- Hinges a drilling machine's clear tool guard on the side of the head, and holds its safety switch.
- Datum: the hinge axis; z = 0 at the head's underside; x toward the head, whose flat side is at x 29.
- Pivot: 26 mm journal from z 9 to 71, with a 34 mm flange resting on top.
- Switch: lies against a face at x 9, covering y 19 to 48 and z 38 to 80, on two M4 screws at y 27 and 41, z 44. Its 5 mm plunger points at the axis at z 54.
- Ball detent M10, 19 mm long, pointing at the axis at z 36, 37 degrees from x.
- Stop pin: 4 mm, along x at y 13, z 20.
- Load: 50 N on the guard's lower edge, which at its lowest setting is 385 mm below the bracket's middle.
- Cutting fluid. 200 a year.

Barrel, plate and switch seat must stay in line with each other, so I mill them from one aluminium block. A casting would still need nearly all these cuts.

The barrel is 34 mm outside, like the pivot's flange, which leaves 4 mm of wall. It runs into a plate 20 mm thick that reaches y 50. Two M6 screws hold the plate to the head. The switch covers z 38 to 80, so one screw goes below it at z 18 and the other above it at z 88, on a lug that rises to z 97. Over their 70 mm, 50 N at 385 mm makes a couple of about 275 N on the screws.

The detent needs far more thread than a 4 mm wall gives. At 37 degrees its hole runs through the corner between barrel and plate, from a 13 mm spot face. That hole opens against the head, so the detent must be set before mounting. The stop pin's hole opens there too, and the head keeps the pin in.

The model, in CadQuery:

```python
"""Guard bracket. Origin on the guard's axis, level with the head's underside."""

from math import cos, radians, sin
import cadquery as cq

COARSE = {3: 0.5, 4: 0.7, 5: 0.8, 6: 1, 8: 1.25, 10: 1.5, 12: 1.75}
CLEAR = {3: 3.4, 4: 4.5, 5: 5.5, 6: 6.6, 8: 9, 10: 11, 12: 13.5}  # ISO 273, medium
COUNTERBORE = {4: 8, 5: 10, 6: 11}
TAP_DEPTH = {3: 7, 4: 9, 5: 13, 6: 14, 8: 17}  # blind threads
HEAD_LEFT = -80
GUARD_X = -109
GUARD_Y = -57
GUARD_PIVOT_D = 26
GUARD_BARREL_D = 34
GUARD_BARREL_Z = (9, 71)
GUARD_STOP_Z, GUARD_DETENT_Z, GUARD_CAM_Z = 20, 36, 54
GUARD_PIN_D = 4
GUARD_PIN_X = (-5, 27)
DETENT_D = 10
DETENT_ANGLE = 37
DETENT_SEAT_D, DETENT_SEAT_R = 13, 31  # the spot face that its drill starts on
GUARD_PLATE_X, GUARD_PLATE_W, GUARD_LUG_Y, GUARD_LUG_TOP = -100, 50, 20, 97
GUARD_SCREWS, GUARD_SCREW_SINK, INTERLOCK_SCREWS = [(-22, 18), (-22, 88)], 7, [(-30, 44), (-16, 44)]
PLUNGER_HOLE_D = 5.2

DETENT_WAY = (cos(radians(DETENT_ANGLE)), sin(radians(DETENT_ANGLE)), 0)

low, high = GUARD_BARREL_Z
r, face, wall = GUARD_BARREL_D / 2, GUARD_PLATE_X - GUARD_X, HEAD_LEFT - GUARD_X

# barrel and plate
plate = (
    cq.Workplane("XY", origin=(0, 0, low))
    .polyline([(0, 0), (wall, 0), (wall, GUARD_PLATE_W), (face, GUARD_PLATE_W), (face, r), (0, r)])
    .close()
    .extrude(high - low)
)
bracket = (
    cq.Workplane("XY", origin=(0, 0, low))
    .circle(r)
    .extrude(high - low)
    .union(plate)
    .edges("|Z")
    .edges(cq.selectors.NearestToPointSelector((r, 0, (low + high) / 2)))
    .fillet(11)
)

# lug
bracket = bracket.union(
    cq.Workplane("XY", origin=(face, GUARD_LUG_Y, high)).box(
        wall - face, GUARD_PLATE_W - GUARD_LUG_Y, GUARD_LUG_TOP - high, centered=False
    )
)

# pivot bore
bracket = bracket.cut(
    cq.Workplane("XY", origin=(0, 0, low)).circle(GUARD_PIVOT_D / 2).extrude(high - low)
)


def drilled(d, places, depth):
    """Holes into the plate's face, along +x."""
    return (
        cq.Workplane("YZ", origin=(face, -GUARD_Y, 0))
        .pushPoints(places)
        .circle(d / 2)
        .extrude(depth)
    )


# clearance and seat for ISO 4762 screws
bracket = bracket.cut(drilled(CLEAR[6], GUARD_SCREWS, wall - face))
bracket = bracket.cut(drilled(COUNTERBORE[6], GUARD_SCREWS, GUARD_SCREW_SINK))

# blind threads, with their cores drilled three pitches deeper
bracket = bracket.cut(drilled(4, INTERLOCK_SCREWS, TAP_DEPTH[4]))
bracket = bracket.cut(
    drilled(round(4 - COARSE[4], 1), INTERLOCK_SCREWS, TAP_DEPTH[4] + 3 * COARSE[4])
)

# plunger hole
bracket = bracket.cut(
    cq.Workplane("XZ", origin=(0, 0, GUARD_CAM_Z)).circle(PLUNGER_HOLE_D / 2).extrude(-r)
)

# detent hole and its spot face
detent = cq.Plane(origin=(0, 0, GUARD_DETENT_Z), xDir=(0, 0, 1), normal=DETENT_WAY)
bracket = bracket.cut(cq.Workplane(detent).circle(DETENT_D / 2).extrude(GUARD_PLATE_W))
bracket = bracket.cut(
    cq.Workplane(detent)
    .workplane(offset=DETENT_SEAT_R)
    .circle(DETENT_SEAT_D / 2)
    .extrude(GUARD_PLATE_W)
)

# stop pin hole, with its drill point
bracket = bracket.cut(
    cq.Workplane("XY", origin=(0, GUARD_PIVOT_D / 2, GUARD_STOP_Z))
    .polyline([
        (wall, 0),
        (wall, GUARD_PIN_D / 2),
        (GUARD_PIN_X[0], GUARD_PIN_D / 2),
        (GUARD_PIN_X[0] - 0.3 * GUARD_PIN_D, 0),
    ])
    .close()
    .revolve(360, (0, 0, 0), (1, 0, 0))
)

result = bracket
```
